Inside the side beam of a tracked base, a wall takes the push of the track tensioner. The tensioner's axis is the datum.

- The beam is 155 mm wide inside. The underside of its top lies 60 mm above the axis, with 10 mm inside corner radii. It is open below.
- The tensioner's plunger has a 38 mm shoulder that bears on the wall's front face. Behind it is a 20 mm spigot, 28 mm long, whose last 8 mm taper to 12 mm.
- The plunger slides in from the front, out of the fitter's sight, and must find its place.
- It must not slip out forward again. The spigot has a groove 15 mm in diameter and 9 mm wide, centred 10 mm behind the shoulder. A tool reaches it only from below.
- Thrust: 34.6 kN at the end of a blow.
- 300 a year.

The wall is a short beam across 155 mm with 34.6 kN in the middle. Held only at its ends, it sees 34.6 × 155 / 4 = 1,340 N m. A plate 20 mm thick and 95 mm high, less the 21 mm socket, reaches about 270 MPa, below the 345 MPa yield of S355. At 16 mm it would pass 400.

It is laser cut and welded in. The upper corners are cut off by 12 mm to clear the beam's bend. The socket has 0.5 mm of play all round the spigot and a 2 mm countersink, so the plunger's cone leads itself in. An M8 hole, tapped from the lower edge to the socket at mid-thickness, meets the groove for a keeper screw.

Two 36 mm holes at 39 mm to each side save mass. The section there still has 59 mm of height for half the bending moment, about 170 MPa.

CAD program (OpenSCAD, mm):

```openscad
// Bulkhead. A countersunk socket takes the tensioner's spigot; the keeper screw comes from below.

$fn = 96;

IDLER_Z = 235;
BEAM_W = 165;
BEAM_Z1 = 300;
BEAM_T = 5;
BEND_R = 10;
INSIDE = BEAM_W / 2 - BEAM_T;
BULKHEAD_Z0 = 200;
BULKHEAD_T = 20;
SOCKET_LEAD = 2;
BULKHEAD_HOLE_D = 36;  // lightening holes
BULKHEAD_HOLES = 78;
STUD = 20;
eps = 0.01;

module drilled(d, depth) {
    translate([0, 0, -depth])
        cylinder(d = d, h = depth + eps);
}

module socket(r, t, lead) {
    rotate_extrude()
        polygon([
            [0, -t / 2 - eps],
            [r + lead + eps, -t / 2 - eps],
            [r, -t / 2 + lead],
            [r, t / 2 - lead],
            [r + lead + eps, t / 2 + eps],
            [0, t / 2 + eps]
        ]);
}

top = BEAM_Z1 - BEAM_T - IDLER_Z;
bottom = BULKHEAD_Z0 - IDLER_Z;
cut = BEND_R + 2;

difference() {
    linear_extrude(BULKHEAD_T, center = true)
        difference() {
            polygon([
                [-INSIDE, bottom],
                [INSIDE, bottom],
                [INSIDE, top - cut],
                [INSIDE - cut, top],
                [cut - INSIDE, top],
                [-INSIDE, top - cut]
            ]);
            for (x = [-BULKHEAD_HOLES / 2, BULKHEAD_HOLES / 2])
                translate([x, (top + bottom) / 2])
                    circle(d = BULKHEAD_HOLE_D);
        }
    socket(STUD / 2 + 0.5, BULKHEAD_T, SOCKET_LEAD);
    translate([0, bottom, 0])
        rotate([90, 0, 0])
            drilled(8, -bottom);  // M8
}
```
